- Joins a gearmotor to the inside of a robot's plastic side wall.
- Datum: the output shaft's axis, x aft, y up.
- Motor: 37 mm round, its centre at x = 7. Round boss on the shaft's axis, 12 mm across and 6 mm high. M3 threads 4 mm deep at (22.5, 0) and (-0.75, ±13.4).
- Wall: flat, with a 26 mm hole round the shaft's axis, and it must lie flush against this part. Four M3 screws come through it from a bearing housing outside, on a 36 mm circle at 45 degrees, and end here, 4.5 mm beyond the wall's inner face.
- Peak torque: 2.2 N m.
- Room: 22.5 mm forward, 34 mm aft and 22 mm down from the axis.
- 10 a year.

Two screw patterns meet here: the motor's may not stand proud of the wall side, nor the housing's of the motor side. I use 5 mm aluminium, laser-cut, then drilled, countersunk and tapped in a jig.

The motor's three screws are countersunk on the wall side. An M3 x 8 then leaves 3 mm in the motor's 4 mm threads, so it can't bottom. At 2.2 N m each carries about 2200 / (3 × 15.5) = 47 N across. The four screws from the housing end in M3 threads in the plate: nine turns over 4.5 mm, so no loose nuts behind the motor.

The 12.5 mm bore clears the motor's boss. The outline is 50 x 42 mm, shifted 4 mm aft because the motor itself sits off the axis. That leaves 3 mm of metal beyond the rearmost countersink and keeps the plate within its room in front and below.

The model, in OpenSCAD:

```openscad
// Motor plate.

$fn = 96;
eps = 0.01;

M3_FREE = 3.4;
M3_SINK = 6.8;
MOTOR_OFF = 7;
MOTOR_RING = 31;
MOTOR_SCREWS = [for (a = [0, 120, 240]) [MOTOR_OFF + MOTOR_RING / 2 * cos(a), MOTOR_RING / 2 * sin(a)]];
MOTOR_PLATE = [50, 42];
MOTOR_PLATE_X = 4;
MOTOR_PLATE_T = 5;
MOTOR_PLATE_BORE = 12.5;
MOTOR_PLATE_R = 5;
HOUSING_PCD = 36;
HOUSING_SCREWS = [for (a = [45, 135, 225, 315]) HOUSING_PCD / 2 * [cos(a), sin(a)]];

module rounded_rectangle(size, r) {
    offset(r = r)
        square([size[0] - 2 * r, size[1] - 2 * r], center = true);
}

// 90 degree countersunk through hole, head at the top of the plate
module countersunk_hole() {
    sink = (M3_SINK - M3_FREE) / 2;
    translate([0, 0, -eps])
        cylinder(d = M3_FREE, h = MOTOR_PLATE_T + 2 * eps);
    translate([0, 0, MOTOR_PLATE_T - sink])
        cylinder(r1 = M3_FREE / 2, r2 = M3_SINK / 2 + eps, h = sink + eps);
}

module plate() {
    difference() {
        linear_extrude(MOTOR_PLATE_T)
            difference() {
                translate([MOTOR_PLATE_X, 0])
                    rounded_rectangle(MOTOR_PLATE, MOTOR_PLATE_R);
                circle(d = MOTOR_PLATE_BORE);
                for (p = HOUSING_SCREWS)
                    translate(p) circle(d = 3);  // M3
            }
        for (p = MOTOR_SCREWS)
            translate(p) countersunk_hole();
    }
}

plate();
```
